The hood covers the service hatch and electronics on a robot's deck. Datum: deck surface at the robot's centre, x to the rear.

- Hatch lip: x −200.5 to 230.5, 185 wide, 5 high. Foam round it, 3 thick, is to be squeezed to 2.
- A metal mast plate, top at 81.5, spans x −112 to 172 and is 130 wide. It has M4 threads at x = −18 and 160, y = ±34.
- Passing through the top: four 11 mm pillars on an 86 square round x = 73; four M4 screws on a 40 square there; cables at x = 73, 134 and −89.
- On top: a lidar at x = −89 (three M3 from below on a 36 circle, 1 mm above the surface) and two M6 aerials at (193, ±32).
- Also on top, from x = −35 to 178 and 104 wide: a pedestal on a foam gasket. It keeps water from the pillars, the cables at x = 73 and 134, and the M4 screws on the 40 square and at x = −18 and 160.
- At the rear: a 16 mm push button.
- Screws at (±100, ±58) must be reachable from above.
- IP54. 60 a year.

A mould makes no sense for 60 a year, so the hood is sintered in PA12, 2.5 mm thick, then filled, sanded and painted.

Its foot is about 448 × 195 mm and passes outside the hatch lip all round. It ends 2 mm above the deck, which sets the foam's squeeze. The sides taper to 136 mm at the top, 84 mm up.

The top lies directly on the mast plate, so its four screws clamp nylon against metal and don't bend a free wall. The pillars pass through 12 mm holes with 0.5 mm of air all round, and what they carry never loads the hood.

Three 22 mm holes let the cables through. The lidar stands on three printed pads, 1 mm high, which leave the gap for its gasket. Over each of the four mast screws is a 10 mm hole for a plug, so the hood can come off together with the plate below. The button sits in the upright rear face.

The part in CadQuery (millimetres):

```python
"""Hood. Heights count from the floor, so the deck, which is the brief's datum, lies at z = 432."""

import math
import cadquery as cq

PAN_X = 73
CLEAR = {3: 3.4, 4: 4.5, 5: 5.5, 6: 6.6}
GASKET_GAP = 1
SEAL_GAP = 2
POSTS = [(x, y) for x in (-100, 100) for y in (-58, 58)]
PLUG_HOLE = 10  # in the hood, over each post's screw
WALL = 2.5
DECK_Z = 432
SHOULDER_Y = 195
HOOD_Z, HOOD_Y = 516, (98, 68)
HOOD_SIDE = [(-213, DECK_Z), (237, DECK_Z), (237, 500), (222, HOOD_Z), (-145, HOOD_Z)]
HOOD_SCREWS = [(x, y) for x in (-18, 160) for y in (-34, 34)]
BUTTON_Z, PANEL_THREAD = 462, 16
STUB_AT = (193, 32)
STUB_THREAD = 6
LIDAR_X = -89
LIDAR_PCD = 36
PEDESTAL_SCREWS = 40
WAY_D = 22
STOP_WAY_X = 134
BASE_BOLTS = 86
PILLAR_D = 11


def circle_of(diameter, count, start=45):
    return [(diameter / 2 * math.cos(a), diameter / 2 * math.sin(a)) for a in (math.radians(start + 360 * i / count) for i in range(count))]


def square_of(length):
    return [(x * length / 2, y * length / 2) for x in (-1, 1) for y in (-1, 1)]


def shifted(points, x, y=0):
    return [(x + a, y + b) for a, b in points]


PILLARS = shifted(square_of(BASE_BOLTS), PAN_X)
PEDESTAL_HOLES = shifted(square_of(PEDESTAL_SCREWS), PAN_X)
LIDAR_HOLES = shifted(circle_of(LIDAR_PCD, 3, 0), LIDAR_X)
HEAD_WAY, WAYS = (PAN_X, 0), [(STOP_WAY_X, 0), (LIDAR_X, 0)]  # for the head's socket, and for the cables of the stop button and the lidar


def inset(points, by, plane):
    sketch = cq.Workplane(plane).polyline(points).close()
    return sketch.offset2D(-by, "intersection") if by else sketch


def faceted(side, across, plane, wall=0):
    """A body from two of its outlines. With a wall it is the room inside, which is open at the bottom."""
    (x0, z0), (x1, z1), (x2, z2), (x3, z3) = side[0], side[-1], side[1], side[2]
    below = [(x0 - (x1 - x0) * 10 / (z1 - z0), z0 - 10), (x2 - (x3 - x2) * 10 / (z3 - z2), z2 - 10)] if wall else side[:2]
    body = inset(below + side[2:], wall, "XZ").extrude(SHOULDER_Y + 10, both=True)
    return body.intersect(inset(across, wall, plane).extrude(1000, both=True))


STUBS = [(STUB_AT[0], -STUB_AT[1]), STUB_AT]

lean = (HOOD_Y[0] - HOOD_Y[1]) / (HOOD_Z - DECK_Z)
foot = HOOD_Y[0] + 20 * lean
across = [(foot, DECK_Z - 20), (HOOD_Y[1], HOOD_Z), (-HOOD_Y[1], HOOD_Z), (-foot, DECK_Z - 20)]

hood = faceted(HOOD_SIDE, across, "YZ").cut(faceted(HOOD_SIDE, across, "YZ", WALL))
hood = hood.cut(cq.Workplane("XY", origin=(0, 0, DECK_Z + SEAL_GAP)).rect(1000, 1000).extrude(-100))

top = cq.Workplane("XY", origin=(0, 0, HOOD_Z))
for points, d in (
    (PILLARS, PILLAR_D + 1),
    (HOOD_SCREWS + PEDESTAL_HOLES, CLEAR[4]),
    (STUBS, STUB_THREAD + 0.5),
    ([HEAD_WAY, *WAYS], WAY_D),
    (POSTS, PLUG_HOLE),
):
    hood = hood.cut(top.pushPoints(points).circle(d / 2).extrude(-WALL))

lidar = cq.Workplane("XY", origin=(0, 0, HOOD_Z + GASKET_GAP)).pushPoints(LIDAR_HOLES)
hood = hood.union(lidar.circle(4).extrude(-GASKET_GAP))
lidar = cq.Workplane("XY", origin=(0, 0, HOOD_Z + GASKET_GAP)).pushPoints(LIDAR_HOLES)
hood = hood.cut(lidar.circle(CLEAR[3] / 2).extrude(-(WALL + GASKET_GAP)))

button = cq.Workplane("YZ", origin=(HOOD_SIDE[1][0], 0, BUTTON_Z))
hood = hood.cut(button.circle((PANEL_THREAD + 0.3) / 2).extrude(-WALL))

result = hood
```
